Design the fixed guide on which the body of a small air tool slides 3 mm at every shot. It is the only guide the body has.
- It stands on a flat steel floor, held from below by three M2 × 6 countersunk screws in line, 13 mm apart, the middle one 21 mm behind the body's front at rest. The floor is 1.6 mm thick.
- The body is aluminium, 38.5 mm long, with a T-slot along its underside. Above the floor, the narrow part is 12.1 mm wide, and the wide part is 20.4 mm wide from 3.35 to 5.05 mm.
- A plate closes the slot's front end. At full travel it stands 3 mm behind the body's front position at rest.
- Loads: 59 N along the slide, 58 mm above the floor; 100 N sideways, 34 mm above it.
- Blade tips 64 mm above the floor should nod as little as possible.
- Greased; 3,000 a year.

The slot calls for a T-section, and the tipping loads call for length. The plate is 35 mm long, which stays clear of the closed front end and remains wholly inside the body at both ends of travel.

The head is 20 mm wide and 1.6 thick, and the neck 12 mm. That leaves 0.05 mm a side at the neck and above and below the head. Over 35 mm, the 0.1 mm of height play lets the tips nod by about 0.1/35 × 60 = 0.17 mm.

Sideways, 100 N at 34 mm tips the plate about the neck's edge, 6 mm from the screws: 3,400/6/3 = 190 N per screw, about 90 MPa in an M2. Lengthwise, 59 N at 58 mm is about the same moment, but the screws stand 4.5, 17.5 and 30.5 mm from the plate's front end, and the most loaded one takes only 83 N. The threads run through the full 5 mm.

It is milled from C45 flat bar, neck first, then turned over and tapped, and blackened. The head's corners are chamfered 1 mm to lead the body on.

The model, in CadQuery:

```python
"""Slide plate.

X runs along the slide, with x = 0 at the middle screw, 21 mm behind the body's front at rest; z = 0 is the floor's top.
"""

import cadquery as cq

RAIL_L = 35
RAIL_W, RAIL_NECK = 20, 12
RAIL_H, RAIL_HEAD = 5, 1.6
RAIL_SCREW = 2
RAIL_SCREW_PITCH = 13
RAIL_HOLES = [(k * RAIL_SCREW_PITCH, 0) for k in (-1, 0, 1)]

neck = cq.Workplane("XY").box(RAIL_L, RAIL_NECK, RAIL_H, centered=(True, True, False))
head = (
    cq.Workplane("XY", origin=(0, 0, RAIL_H - RAIL_HEAD))
    .rect(RAIL_L, RAIL_W)
    .extrude(RAIL_HEAD)
    .edges("|Z")
    .chamfer(1)  # leads the barrel on
)
holes = (
    cq.Workplane("XY")
    .pushPoints(RAIL_HOLES)
    .circle(RAIL_SCREW / 2)
    .extrude(RAIL_H)
)
plate = neck.union(head).cut(holes)

result = plate
```
